Each of a toy's four wheels may roll forward only, and a pawl in the paw stops it from turning back; that makes 400,000 a year. From the wheel's axle, the pawl hangs on a fixed 2.2 mm plastic peg 7.2 mm to the rear and 7.8 up, between walls 3.4 mm apart, and the wheel is 14 mm across with 28 ribs 0.45 high, whose steep sides face the pawl's pivot when they pass the top going backward. The toy weighs about 230 g and stands upright while it walks, so a wheel brings about 1 N at its rim at most; there is dust from the floor, and no room for a spring.

With no spring allowed, weight has to lay the tip between the ribs, so the pawl must swing very freely. I mould it in acetal, which slides well dry, since grease would hold so light a piece up. The bore is 2.4 mm on the 2.2 mm peg, and the width of 3 mm leaves 0.4 between the walls.

The arm reaches 6.9 mm forward to the top of the wheel, where the tip dips 0.43 mm under the tread, just short of the ribs' roots.

A wheel that turns back pushes the tip toward the pivot. The tip lies 1.2 mm below the pivot, so this push also turns it down, deeper between the ribs, and the arm works in compression. Forward, the ribs' sloping sides lift it.

The eye is 4.4 mm across, a ring 1 mm thick, ample for 1 N. Fluff under the tip remains a risk.

The part in FreeCAD (millimetres):

```python
"""Pawl, drawn about its pivot: X to the rear, Y up, Z along the peg. Its weight lays the tip between two ribs."""

import FreeCAD as App
import Part
from FreeCAD import Vector

RUN = 0.2  # play of moulded bearings
WHEEL_D = 14
WHEEL_RIB_H = 0.45
PAWL_AT, PAWL_W, PAWL_EYE_D, PEG_D = (7.2, 7.8), 3, 4.4, 2.2  # pawl's pivot from the axle

x, y = -PAWL_AT[0], WHEEL_D / 2 - PAWL_AT[1]
z = -PAWL_W / 2
points = [
    Vector(x + 0.35, y + 1.2, z),
    Vector(x + 0.3, y - WHEEL_RIB_H + 0.02, z),
    Vector(x + 1.3, y + 0.05, z),
    Vector(0, -1, z),
    Vector(0, 1, z),
]
arm = Part.Face(Part.makePolygon(points + points[:1])).extrude(Vector(0, 0, PAWL_W))
eye = Part.makeCylinder(PAWL_EYE_D / 2, PAWL_W, Vector(0, 0, z))
hole = Part.makeCylinder((PEG_D + RUN) / 2, PAWL_W + 2, Vector(0, 0, z - 1))
pawl = eye.fuse(arm).cut(hole).removeSplitter()

result = pawl
Part.show(result)
```
